- Carries a quadcopter's flight board above its sliding battery, and keeps the two apart.
- Datum: craft's centre, on the lower shell's bosses; x across, y aft, z up.
- Shell bosses: (±19.5, −24) and (±20.2, 31.5). Lower faces z 0 with recesses 3.25 mm wide and 0.7 mm deep; upper faces z 1.0; 1.7 mm screws pass through.
- More shell supports at y 55, near x ±17, at z 0 and z 1.0.
- Shell's tail, inner faces: y 65.8 out to x ±13.4, then slanting to (±25, 49.5).
- Flight board: 0.8 mm thick, underside z 4.5; 1.7 x 5 mm screws at (±15, −16.7) and (±15, 31.7); rear edge y 35.
- Battery: 32.6 mm wide, top at z −0.2, slides along y from −4 to 66.6.
- Two spring contacts hang from the board at x ±6, front faces y −7.35. The battery pushes each forward with about 3 N at z −10.4.
- Wires 0.5 and 0.8 mm thick lie above the battery's rear end, and partly run across the craft.
- Quantity: 100,000 a year.

Only 1.0 mm is free between the shell's bosses, so that sets the thickness of the whole plate. Four lugs are clamped there by the shell's own screws. A spigot 0.6 mm long under each lug locates the tray, and no fixing is added.

Four posts lift the board to z 4.5. Their pilots run right through, and a 5 mm screw ends 0.3 mm above the underside, clear of the battery.

The battery's push is levered up. If the solder joint acts as a pivot, each contact presses forward with 3 x 15.3 / 4.4 ≈ 10 N at tray level. A bar 6 mm deep stands right in front of both contacts and takes that. It spares each joint a bending moment of 3 x 15.3 ≈ 46 N mm, though about 7 N still pushes the joint aft.

Behind the board the plate widens into a closed roof that keeps wires off the sliding battery. Five slots, each 3.6 mm wide and 25 mm long across the craft, would take about 0.5 g out of it, but a slack wire of 0.5 or 0.8 mm that turns crosswise there could sag through onto the battery, 1.2 mm below the roof's top. ABS, moulded with all posts in one mould half.

CAD program (CadQuery, mm):

```python
"""Board tray. Roof over the rear of the battery bay, and seat of the flight board; its front bar backs the contacts, and the rear arms' leads lie on its closed tail. The brief's z 0 is z = SEAM (26.5) here; x and y are the same."""

import math
import cadquery as cq

WALL = 1.0
RIB_DRAFT = 0.6
PLAY = 0.2
PILOT = 0.8  # pilot hole of a self-tapping screw, as a share of its thread
CLEAR = 0.3  # a screw's clearance hole over its thread
BODY_SCREW = 1.7
SEAM = 26.5
TAIL_X = 14
SHELL_SCREWS = [(s * x, y) for x, y in ((19.5, -24), (20.2, 31.5)) for s in (1, -1)]
BAY_POST_Y = 55
TRAY_SPIGOT_D, TRAY_SPIGOT_L = 3.2, 0.6
PACK_W = 32.6
CONTACT_Y = -7.2
STRIP = 0.3
CONTACT_BAR = 6  # width of the tray's bar that backs the contacts
TRAY_TOP = SEAM + WALL
BOARD_Z = 31
BOARD_SCREWS = [(s * 15, y) for y in (-16.7, 31.7) for s in (1, -1)]
ROOF_END = 65  # the tray's roof over the rear of the bay


def tan(a):
    return math.tan(math.radians(a))


def both_sides(half):
    """An outline from its +x half, nose first."""
    return half + [(-x, y) for x, y in reversed(half) if x]


def peg(at, d, root, tip, draft=RIB_DRAFT):
    """An upright drafted boss, d across at its tip."""
    height = abs(tip - root)
    return cq.Workplane(
        obj=cq.Solid.makeCone(d / 2 + height * tan(draft), d / 2, height, cq.Vector(*at, root), cq.Vector(0, 0, tip - root))
    )


def link(a, b, w):
    """A flat bar with round ends, w wide, from a to b."""
    dx, dy = b[0] - a[0], b[1] - a[1]
    return (
        cq.Workplane("XY", origin=((a[0] + b[0]) / 2, (a[1] + b[1]) / 2, SEAM))
        .slot2D(math.hypot(dx, dy) + w, w, math.degrees(math.atan2(dy, dx)))
        .extrude(WALL)
    )


BAY_X = PACK_W / 2 + PLAY

(fx, fy), (bx, by) = SHELL_SCREWS[0], BOARD_SCREWS[0]
rear, start = SHELL_SCREWS[2], BOARD_SCREWS[2][1] - 1.5
edge, ledge = bx + 1.5, BAY_X + 2.5
roof = [(edge, start), (edge, BAY_POST_Y - 5), (ledge, BAY_POST_Y - 1.5), (ledge, BAY_POST_Y + 1.5), (TAIL_X - 1.2, ROOF_END)]

# without slots, through which a slack wire could sag onto the battery
tray = cq.Workplane("XY", origin=(0, 0, SEAM)).polyline(both_sides(roof)).close().extrude(WALL)
for s in (1, -1):
    for a, b, w in (((bx, by), BOARD_SCREWS[2], 3), ((bx, by), (fx, fy), 5), (BOARD_SCREWS[2], rear, 5)):
        tray = tray.union(link((s * a[0], a[1]), (s * b[0], b[1]), w))
tray = tray.union(
    cq.Workplane("XY", origin=(0, CONTACT_Y - STRIP / 2 - CONTACT_BAR / 2, SEAM)).rect(2 * bx, CONTACT_BAR).extrude(WALL)
)
tray = tray.cut(
    cq.Workplane("YZ")
    .polyline([(ROOF_END - 2, SEAM), (ROOF_END, SEAM), (ROOF_END, SEAM + WALL / 2)])
    .close()
    .extrude(ledge, both=True)
)
for at in BOARD_SCREWS:
    tray = tray.union(peg(at, 3.6, TRAY_TOP, BOARD_Z))
# A spigot under each lug locates the tray; the shell's bosses clamp the lugs
for at in SHELL_SCREWS:
    tray = tray.union(peg(at, TRAY_SPIGOT_D - 0.1, SEAM, SEAM - TRAY_SPIGOT_L, 5))
tray = (
    tray.copyWorkplane(cq.Workplane("XY", origin=(0, 0, BOARD_Z)))
    .pushPoints(SHELL_SCREWS)
    .hole(BODY_SCREW + CLEAR)
    .pushPoints(BOARD_SCREWS)
    .hole(PILOT * BODY_SCREW)
)

result = tray
```
